The open top of a robot's round pedestal needs closing around the turning hub, 60 times a year. Measured from the waist axis and the pedestal's top face, the hub has a radius of 119 mm and the turntable's underside passes 23 mm up. The face has eleven M8 threads on a 368 mm circle, every 30° except at the rear (180°), and two 8 mm locating pins on the same circle: a round one at 45° and a diamond one, relieved toward the first, at 135°. The pedestal's round rim lies 194 mm from the axis. At the rear a steel stop is screwed to the pedestal. Its foot is 100 mm wide and 20 mm thick, starts 172 mm from the axis with square corners and runs outward; the part must fit closely round it. A 12 mm pin dropped through the turntable at x = −43, y = 139 mm has to find the waist's zero here. Dust and oil mist are about.

This is a flat ring with accurate holes, so I mill it from 20 mm 5052 aluminium plate and paint it. At 20 mm it is level with the stop's foot and leaves 3 mm under the turntable. The bore of 244 mm leaves 3 mm round the hub, enough to turn freely while keeping most dirt out.

The rear notch is 100.4 mm wide, 0.2 mm of play on each side of the foot. It runs in to 167 mm, so that its 5 mm corner radii lie clear of the foot's square corners. The ring stays closed there, with 45 mm of metal between notch and bore.

The M8 heads sink into counterbores 12 mm deep, below the turning parts, with 8 mm of plate left under them. The two pin holes are reamed through. The zero hole is reamed 12 mm deep and stays blind. The outside diameter is 416 mm, which carries the ring 14 mm past the pedestal's rim.

The part in CadQuery (millimetres):

```python
"""Deck ring."""

import math
import cadquery as cq

CLEARANCE = {8: 9}
COUNTERBORE = {8: 14}
DRILL_POINT = 140

WAIST_PIN = 12
DECK_R, DECK_BORE, DECK_THICK, DECK_CIRCLE = 208, 244, 20, 368
STOP_FOOT = (172, 256, 100)
STOP_PLAY = 0.4
WAIST_ZERO = (-43, 139)  # x and y of the zero pin


def zero_hole(d, depth):
    """Reamed to this depth; the drill, 0.2 smaller, goes 1 deeper."""
    r, tip = d / 2, (d - 0.2) / 2
    drilled = depth + 1
    return (
        cq.Workplane("XZ", origin=(*WAIST_ZERO, DECK_THICK))
        .polyline([
            (0, 0),
            (r, 0),
            (r, -depth),
            (tip, -depth),
            (tip, -drilled),
            (0, -drilled - tip / math.tan(math.radians(DRILL_POINT / 2))),
        ])
        .close()
        .revolve(360, (0, 0, 0), (0, 1, 0))
    )


x0, x1 = -2 * DECK_R, 5 - STOP_FOOT[0]
stop_notch = (
    cq.Workplane("XY")
    .center((x0 + x1) / 2, 0)
    .rect(x1 - x0, STOP_FOOT[2] + STOP_PLAY)
    .extrude(DECK_THICK)
    .edges("|Z")
    .fillet(5)
)

result = (
    cq.Workplane("XY")
    .circle(DECK_R)
    .circle(DECK_BORE / 2)
    .extrude(DECK_THICK)
    .cut(stop_notch)
    .faces(">Z")
    .workplane(origin=(0, 0, 0))
    .polarArray(DECK_CIRCLE / 2, -150, 300, 11)  # the twelfth place is the stop's
    .cboreHole(CLEARANCE[8], COUNTERBORE[8], 12)
    .faces(">Z")
    .workplane(origin=(0, 0, 0))
    .polarArray(DECK_CIRCLE / 2, 45, 90, 2)
    .hole(8)
    .cut(zero_hole(WAIST_PIN, 12))
)
```
